A short toothed belt drives a survey drone's propeller, and this piece sets its tension by shifting the engine's nose within a clamping yoke; 60 are needed a year. Measured along the crankshaft from the front of the engine's nose land, the land is 32 mm across and 14 mm long, and the yoke's split eye, 38.15 mm in bore and 9.53 mm thick, begins at 4 mm. The shaft must shift at least 0.8 mm either way from the middle and then be held fast by the yoke's own screws, against a mean belt pull of 118 N that pulses with every firing, and the crew has only hand tools.

A ring with its bore off centre gives a fine adjustment in very little room. I turn it from 6061-T6: 38.1 mm outside to fit the eye, and a 32.04 mm bore set 1 mm off centre. Turned a quarter either way from the middle, it moves the shaft by 1 mm.

The wall is 2.0 mm at its thinnest and 4.0 mm opposite. There, on the thick side, a 3.2 mm slit is milled right through. It lets the yoke's screws squeeze the ring onto the engine's nose, so one clamping holds both fits. The slit also takes a hook spanner for turning the ring.

A flange of 44 × 4 mm lies against the yoke's front face and sets the depth. The whole ring is 13.5 mm long, so it stays on the 14 mm land.

The model, in CadQuery:

```python
"""Eccentric. A hook spanner in its slit turns it to tension the belt; the yoke's screws then squeeze it onto the engine's nose.
Z is the axis of the yoke's eye, and z = 0 the yoke's front face, so the front of the land is at z = -4."""

import cadquery as cq

BOOM_D = 38.1
ENGINE_LAND = 32
ECCENTRICITY = 1

SLIT = 3.175
ECCENTRIC_FLANGE, ECCENTRIC_L, ECCENTRIC_BORE = (44, 4), 9.5, ENGINE_LAND + 0.04
ECCENTRIC_PROFILE = [(BOOM_D / 2 - 0.5, ECCENTRIC_L), (BOOM_D / 2, ECCENTRIC_L - 0.5), (BOOM_D / 2, 0), (ECCENTRIC_FLANGE[0] / 2, 0), (ECCENTRIC_FLANGE[0] / 2, -ECCENTRIC_FLANGE[1])]

blank = (
    cq.Workplane("XZ")
    .polyline([(0, ECCENTRIC_L), *ECCENTRIC_PROFILE, (0, -ECCENTRIC_FLANGE[1])])
    .close()
    .revolve(360, (0, 0, 0), (0, 1, 0))
)
bore = cq.Workplane("XY").center(-ECCENTRICITY, 0).circle(ECCENTRIC_BORE / 2).extrude(ECCENTRIC_L, both=True)
slit = cq.Workplane("XY").center(-ECCENTRICITY, 0).box(BOOM_D, SLIT, 2 * ECCENTRIC_L, centered=(False, True, True))
eccentric = blank.cut(bore).cut(slit)

result = eccentric
```
